- Purpose: turns a robot arm through a right angle, from the elbow joint's output into the forearm.
- The axes of the two connections cross at the origin. One face looks toward −z at z = −68.7 mm, the other toward +x at x = 70 mm.
- Both connections are alike: a toothed face 92 mm across with 16 teeth of 30° flank, the wide one on the inside of the corner, and a 66 mm pilot. A clamp with a 30° groove grips behind each face, under a rubber band 12 mm wide.
- The neighbours are 117 mm across, and the outside should run on from them without a ledge to catch a hand.
- Wires pass through from face to face.
- Hard stops put 290 N m about z through it.
- 4,000 a year, in coolant mist.

The moment about z twists the first limb and bends the second, which suits a closed round section. The body is a quarter torus, 116.4 mm across on a 60 mm centreline radius. Short straights of 8.7 and 10 mm bring it to the two faces.

A curved hollow wider than its openings needs a core that can be broken out. So the bend is gravity die cast in A356 over a sand core and aged to T6. The wall is 3.5 mm, and twisting stresses it with only 290,000 × 58.2 / 3.96 million = 4 MPa.

The ends work harder. There the load steps in from the 116 mm skin to a neck of 86 mm under the clamp. Each end wall is therefore 7 mm thick, with a 4 mm fillet inside. Faces, pilots and clamp grooves are turned, and the tooth recesses milled.

The part in CadQuery (millimetres):

```python
"""Elbow bend."""

import math
import cadquery as cq

UPPER_OFFSET = 176
FOREARM_OFFSET = 39.3
LEAD_IN = 0.5
SLIP = 0.015
PORT_STEP = 0.3
NECK_ROOT = 1.5
PORT_LIP = 8
FLANK = 30
RECESS_PAST = 0.5
CORE_STOCK = 1.5

# Medium module
R, WALL, SEAM, BAND = 58.5, 3.5, 68, 12
FLANGE_R, NECK_R, PILOT_R = 46, 43.2, 33
TEETH, TOOTH_W, KEY_TOOTH_W = 16, 4.4, 5.6
END_WALL, END_FILLET = 7, 4

BEND_R, BEND_IN, BEND_OUT = 60, UPPER_OFFSET - FOREARM_OFFSET - SEAM, 70


def tan(degrees):
    return math.tan(math.radians(degrees))


# How far from the seam the flank meets the neck.
FLANK_FOOT = BAND / 2 - NECK_ROOT * (1 + tan(45 - FLANK / 2))
FLANGE_RIM = FLANK_FOOT - (FLANGE_R - NECK_R) * tan(FLANK)


def tooth_recess(width, length):
    """A vee along x with a round inner end; inside the recesses the seam's face is an unbroken ring."""
    half = width / 2 + SLIP
    side = [(0, -half * tan(FLANK)), (half + 0.5, 0.5 * tan(FLANK)), (0, 0.5 * tan(FLANK))]
    vee = cq.Workplane("YZ").polyline([*side[:2], (-side[1][0], side[1][1])]).close().extrude(length)
    inner_end = cq.Workplane("YZ").polyline(side).close().revolve(180, (0, 0), (0, 1))
    return vee.union(inner_end)


def socket_room():
    """What the lathe takes from a cast port, with the recesses for the teeth."""
    over, back = R + 1, -BAND / 2
    root_r, root_z = NECK_R + NECK_ROOT, back + NECK_ROOT
    flank = math.radians(FLANK)
    # One radius joins the clamp groove's wall to its flank, since the arm's whole moment passes there.
    room = (
        cq.Workplane("XZ")
        .moveTo(over, back)
        .lineTo(root_r, back)
        .threePointArc(
            (NECK_R, root_z),
            (root_r - NECK_ROOT * math.sin(flank), root_z + NECK_ROOT * math.cos(flank)),
        )
        .lineTo(FLANGE_R, -FLANGE_RIM)
        .lineTo(FLANGE_R, 0)
        .lineTo(PILOT_R + LEAD_IN, 0)
        .lineTo(PILOT_R, -LEAD_IN)
        .lineTo(PILOT_R, -PORT_LIP - 0.5)
        .lineTo(PILOT_R - CORE_STOCK, -PORT_LIP - 0.5)
        .lineTo(PILOT_R - CORE_STOCK, -PORT_LIP - 1.5)
        .lineTo(0, -PORT_LIP - 1.5)
        .lineTo(0, 10)
        .lineTo(over, 10)
        .close()
        .revolve(360, (0, 0), (0, 1))
    )
    for k in range(TEETH):
        recess = tooth_recess(TOOTH_W if k else KEY_TOOTH_W, FLANGE_R - NECK_R + 2)
        room = room.union(
            recess.translate((NECK_R - RECESS_PAST, 0, 0)).rotate((0, 0, 0), (0, 0, 1), 360 * k / TEETH)
        )
    return room


def end_wall():
    """A clamped port's end wall. At the joint's peak torque it bears under 60 MPa."""
    r, wall = R - PORT_STEP - WALL, -BAND / 2 - END_WALL
    run_out = wall - END_FILLET - 1
    corner_r = r - 0.5
    return (
        cq.Workplane("XZ")
        .polyline([
            (0, 1), (R + 1, 1), (R + 1, run_out), (r + 1.5, run_out), (corner_r, wall),
            (NECK_R - 2, wall), (NECK_R - 2 + wall + PORT_LIP, -PORT_LIP), (0, -PORT_LIP),
        ])
        .close()
        .revolve(360, (0, 0), (0, 1))
        .edges("%CIRCLE")
        .filter(lambda e: abs(e.radius() - corner_r) < 0.01)
        .fillet(END_FILLET)
    )


BEND_SEAMS = (
    cq.Location(cq.Plane((0, 0, -BEND_IN), (1, 0, 0), (0, 0, -1))),
    cq.Location(cq.Plane((BEND_OUT, 0, 0), (0, 0, -1), (1, 0, 0))),
)


def bend_body(radius, past):
    """A quarter torus with two short straights that end so far past the seams."""
    lower = cq.Workplane("XY", origin=(0, 0, -BEND_R))
    bend = lower.circle(radius).revolve(90, (BEND_R, 0), (BEND_R, 1))
    straight_in = (
        cq.Workplane("XY", origin=(0, 0, -BEND_R)).circle(radius).extrude(-(BEND_IN - BEND_R + past))
    )
    straight_out = (
        cq.Workplane("YZ", origin=(BEND_R, 0, 0)).circle(radius).extrude(BEND_OUT - BEND_R + past)
    )
    return bend.union(straight_in).union(straight_out)


def bend_room():
    room = bend_body(R - PORT_STEP - WALL, 0)
    wall = end_wall().val()
    for seam in BEND_SEAMS:
        room = room.cut(cq.Workplane(obj=wall.moved(seam)))
    return room


part = bend_body(R - PORT_STEP, 1).cut(bend_room())
socket = socket_room().val()
for seam in BEND_SEAMS:
    part = part.cut(cq.Workplane(obj=socket.moved(seam)))

result = part
```
